- Seals the lid of a small terminal box against dust and oil mist; IP54 wanted.
- Datum: the centre of the box's rim, 100 x 70 mm outside.
- The rim is 3 mm wide along the sides. At each corner a tower reaches 7.5 mm inwards from the lid screw, in both directions.
- Lid screws: four M4 at 88 x 58.
- Round each screw a pad, 2.1 mm high, reaches 4.5 mm inwards and runs out to the corner. The lid stops on these pads.
- The lid is opened for service and closed again on the same seal.
- 3,000 a year.

The pads hold the lid 2.1 mm above the rim. Sponge 3 mm thick is therefore squeezed by 30%, however hard the screws are turned. Closed-cell sponge springs back after the lid has been opened. The rubber is nitrile (NBR), which withstands mineral oil. EPDM swells and softens in it, so it would fail the need to seal against oil mist.

The seal runs inside the screws, so their holes need no sealing of their own. Each corner is cut away to 4.8 mm from the screw, which clears the pad by 0.3 mm and also locates the gasket. Between that cut and the tower's inner edge a web of 2.7 mm remains; along the sides it is the full 3 mm of the rim.

It is punched as one closed frame with a steel-rule die.

The part in FreeCAD (millimetres):

```python
"""Lid gasket."""

import FreeCAD as App
import Part
from FreeCAD import Vector

BOX_L = 100
BOX_W = 70
LID_SCREWS = (88, 58)
WALL = 3
TOWER_R = 7.5
GASKET_T = 3  # closed-cell nitrile (NBR) sponge, for the oil mist
ROOM_R = 1.5
GASKET_R = 4.8


def upright_edges(shape):
    return [e for e in shape.Edges if e.BoundBox.ZLength > GASKET_T / 2]


def corners(radius):
    """The four corners of the box, each reaching that far inward from its screw."""
    pitch_x, pitch_y = (pitch + 30 - 2 * radius for pitch in LID_SCREWS)
    blocks = []
    for x in (-pitch_x / 2, pitch_x / 2):
        for y in (-pitch_y / 2, pitch_y / 2):
            block = Part.makeBox(30, 30, GASKET_T, Vector(x - 15, y - 15, 0))
            blocks.append(block.makeFillet(radius, upright_edges(block)))
    return blocks


def room(tower):
    """The inside of box or lid at the rim, between the corner towers."""
    length = BOX_L - 2 * WALL
    width = BOX_W - 2 * WALL
    inside = Part.makeBox(length, width, GASKET_T, Vector(-length / 2, -width / 2, 0))
    inside = inside.cut(corners(tower))
    outer_edges = [
        e
        for e in upright_edges(inside)
        if abs(e.CenterOfMass.x) > length / 2 - 0.01
        or abs(e.CenterOfMass.y) > width / 2 - 0.01
    ]
    return inside.makeFillet(ROOM_R, outer_edges)


gasket = Part.makeBox(BOX_L, BOX_W, GASKET_T, Vector(-BOX_L / 2, -BOX_W / 2, 0))
gasket = gasket.cut(corners(GASKET_R))
gasket = gasket.cut(room(TOWER_R))

result = gasket
Part.show(result)
```
